We need a smooth cover for a robot hand's knuckle, 200 a year, indoors, taking only touches and light knocks. It moves with the yoke inside it.

Measure from the knuckle axis at mid-finger, front being the palm side. The yoke's two ears are 17.2 mm over all, with a 3.4 mm radius round that axis. Its block runs from 3.7 mm behind to 12 mm in front and from 8 to 16 mm below. A 3 mm hinge pin sticks out at both sides. The yoke offers an M2 thread 6.7 mm to the little-finger side and 6 mm below, facing back, 3.4 mm behind. Between the ears the finger's 9.6 mm tongue bends forwards by 72°. The swing axis lies 12.5 mm below, and the yoke swings on it by up to 12.5° each way. Two fixed lugs stand round it: the bridge's, of 4.3 mm radius, 12.3 to 15.5 mm in front, and the frame's, of 3.6 mm radius, 4 to 8 mm behind. Behind, 6.2 mm to the thumb side, an actuator's eye works on the yoke's crank, 9.4 mm back and 11 mm down. The next finger's middle is 24 mm away.

A thin hood with pockets from below, a side opening and cross holes would need a mould with several slides, too much for 200 a year. I print it in PA12 powder and paint it white.

Outside it is 20 mm wide and 28.2 mm deep, which leaves 4 mm to a neighbour of the same width while both stand upright. Swung by 12.5° towards it, the ear's top corner reaches 10 cos 12.5° + 17.1 sin 12.5° = 13.5 mm from the middle, which leaves 0.5 mm if the neighbour stays upright. The neighbour swings too, so the hand's controller has to keep the two apart. The side walls are 1.2 mm, with 0.2 mm of room round the yoke. A slot 10.2 mm wide lets the finger's tongue through, and the sides end in round ears of 4.6 mm radius over the hinge. The hinge pin passes through 3.3 mm holes, so the cover drops over the yoke first and the pin then helps to hold it.

The front is cut away round the bridge's lug, and the frame's lug stands in the hollow behind the yoke. The back is open low down on the thumb side, where the actuator's eye moves. On the other side a boss reaches to the yoke's ear, and one recessed M2 screw from behind clamps it. The foot's edge is rounded by 0.7 mm.

The part in build123d (millimetres):

```python
"""Knuckle cover right. side: where the swing crank comes out of its back."""

from math import acos, atan2, copysign, cos, degrees, radians, sin, tan
from types import SimpleNamespace as Set
from build123d import *

ROOM = 0.2  # between a core and its printed shell
GAP = 0.4  # between printed pieces that move
FAR = 300  # reach of a cut that goes right through
PIN = 3
SWINGER = Set(d=8, start=4, end=47, rod=2.5, neck=3.4, stroke=4, span=56, eye=5.4, wide=2, rated=90, peak=120, speed=2.2)  # swing actuator: motor 16, gear 10, thrust bearing 3, nut 8, driver and sensor 6
BARREL_R = 4.7
TONGUE = BARREL_R
SWING_Z = -12.5
YOKE = Set(x=(-3.7, 12), half=8.6, z=(-16, -8), ear=3.4, foot=(2.4, 4), window=(2.2, 9.2, 5.7), screw=(6.7, -6))  # foot: width and height of the chamfers that clear the palm shell; screw: of the cover, in the ear away from the crank
SWINGER_X = -9.4
BRIDGE = (12.3, 15.5)
LUG_R = 4.3
HALF = 10
COVER = Set(x=(-10.6, 17.6), wall=1.2, ear=4.6, corners=(4, 8.5), rim=0.7)
COVER_FOOT, COVER_SCREW_SEAT = [(-12, -16.5), (-6, -18.8, 2), (7.5, -14), (19, -9.5)], -8


def polar(r, angle, u=0.0, v=0.0):
    return u + r * cos(radians(angle)), v + r * sin(radians(angle))


def outline(corners):
    """A face through corners (u, v), or (u, v, radius) where they are rounded."""
    spots, ends = [Vector(*c[:2]) for c in corners], []
    for k, (c, p) in enumerate(zip(corners, spots)):
        a, b = (spots[k - 1] - p).normalized(), (spots[(k + 1) % len(spots)] - p).normalized()
        half, r = acos(max(-1, min(1, a.dot(b)))) / 2, c[2] if len(c) > 2 else 0
        ends.append((p + a * (r / tan(half)), p + (a + b).normalized() * (r / sin(half) - r), p + b * (r / tan(half))) if r else (p, p, p))
    return joined(ends)


def belt(wheels, grow=0.0):
    """The face inside a belt that runs anticlockwise round wheels (u, v, radius); a negative radius is a hollow."""
    wheels, normals, ends = [(Vector(u, v), r + grow) for u, v, r in wheels], [], []
    for (p, r), (q, s) in zip(wheels, wheels[1:] + wheels[:1]):
        normals.append(degrees(atan2((q - p).Y, (q - p).X) - acos((r - s) / (q - p).length)))
    for k, (p, r) in enumerate(wheels):
        sweep = (normals[k] - normals[k - 1]) % 360 - 360 * (r < 0)
        ends.append([p + Vector(*polar(r, normals[k - 1] + sweep * t)) for t in (0, 0.5, 1)])
    return joined(ends)


def joined(arcs):
    edges = []
    for (a, mid, b), (following, _, _) in zip(arcs, arcs[1:] + arcs[:1]):
        if (a - b).length > 1e-6:
            edges.append(Edge.make_three_point_arc(a, mid, b))
        if (following - b).length > 1e-6:
            edges.append(Edge.make_line(b, following))
    return Face(Wire(edges))


def oblong(u0, u1, v0, v1, r=0.0):
    return outline([(u0, v0, r), (u1, v0, r), (u1, v1, r), (u0, v1, r)])


def disc(u, v, r):
    return Face(Wire.make_circle(r, Plane((u, v, 0))))


def sketch_plane(axis, level):
    """Sketches across X are drawn in y and z, across Y in x and z, across Z in x and y."""
    return {"X": Plane.YZ.offset(level), "Y": Plane.XZ.offset(-level), "Z": Plane.XY.offset(level)}[axis]


def pad(sketch, axis, start, end, at=Location(), mode=Mode.ADD):
    way = Plane(at).from_local_coords(getattr(Axis, axis).direction) - at.position
    return extrude(at * sketch_plane(axis, min(start, end)).location * sketch, abs(end - start), dir=way, mode=mode, clean=False)


def pocket(sketch, axis, start, end, at=Location()):
    return pad(sketch, axis, start, end, at, Mode.SUBTRACT)


def trim(sketch, axis, at=Location()):
    return pad(sketch, axis, -FAR, FAR, at, Mode.INTERSECT)


def spin(profile, axis="Z", centre=(0, 0), at=Location(), mode=Mode.ADD, arc=360):
    """Revolves corners (along the axis, radius) about the line through centre."""
    place = at * sketch_plane(axis, 0).location * Pos(*centre) * Rot(180 * (axis == "Y"), 0, 0) * Rot(0, 0, 37 if arc == 360 else -arc / 2)
    half = place * Plane.XZ.location * outline([(c[1], c[0], *c[2:]) for c in profile])
    return revolve(half, Axis(place), arc, mode=mode, clean=False)


def bore(d, axis, centre, mouth, end, lead=0.0, at=Location(), tip=False):
    """A hole from its mouth to its end, with a lead-in chamfer; tip: it ends in a drill's point."""
    way = copysign(1, end - mouth)
    rim = [(mouth, d / 2 + lead), (mouth + way * lead, d / 2)] if lead else [(mouth, d / 2)]
    return spin([(mouth, 0), *rim, (end, d / 2), (end + way * 0.18 * d * tip, 0)], axis, centre, at, Mode.SUBTRACT)


def cover_plan(grow=0.0, sway=0.0):
    (x0, x1), (r0, r1), half = COVER.x, COVER.corners, HALF + sway
    return belt([(x0 + r0, r0 - half, r0), (x1 - r1, r1 - half, r1), (x1 - r1, half - r1, r1), (x0 + r0, half - r0, r0)], grow)


side = 1

inner, screw = HALF - COVER.wall, (-side * YOKE.screw[0], YOKE.screw[1])
with BuildPart() as cover:
    pad(cover_plan(), "Z", -20, 6)
    trim(outline([*COVER_FOOT, (19, 0.4), (14, 0.4), (7, -3, 2.5), (1, 7.2, COVER.ear), (-7.5, -0.4), (-12, -0.4)]), "Y")
    fillet([e for e in cover.edges() if e.bounding_box().max.Z < YOKE.z[1] and e.length < 1.5 * HALF], COVER.rim)  # round its foot
    spin([(-8.5, 15), (1, 10.8), (1, 20), (-8.5, 20)], "Z", (3, 0), mode=Mode.SUBTRACT, arc=140)  # the lip leans in
    pocket(oblong(-8.4, 11.6, -TONGUE - GAP, TONGUE + GAP), "Z", -30, 10)
    # room for the yoke and the two lugs, and the boss for its screw
    pocket(belt([(-5.6, 2.8 - inner, 2.8), (8.8, 3.6 - inner, 3.6), (8.8, inner - 3.6, 3.6), (-5.6, inner - 2.8, 2.8)]), "Z", -30, YOKE.z[1] + ROOM)
    pocket(belt([(0, 0, YOKE.ear + ROOM), (0, -20, YOKE.ear + ROOM + 0.5)]), "Y", -inner, inner)
    pocket(belt([(0, SWING_Z, LUG_R + GAP), (0, -19, 10.5)]), "X", 10, BRIDGE[1] + GAP)
    pocket(disc(0, SWING_Z, LUG_R + ROOM), "X", 10, FAR)  # the bridge's lug goes in through the lip
    pocket(oblong(*sorted((-side * 4.8, side * 12)), -30, -7.4), "X", -20, SWINGER_X + SWINGER.d / 2 + ROOM)
    pad(disc(*screw, 2.5), "X", -8.5, YOKE.x[0] - ROOM)
    pad(disc(*screw, 1.55), "X", -8.5, -YOKE.ear)
    bore(2.2, "X", screw, -20, 0)
    pocket(belt([(*screw, 2.1), (0, screw[1], 2.1)]), "X", -20, COVER_SCREW_SEAT)
    bore(PIN + 0.3, "Y", (0, 0), -FAR, FAR)

result = cover.part
```
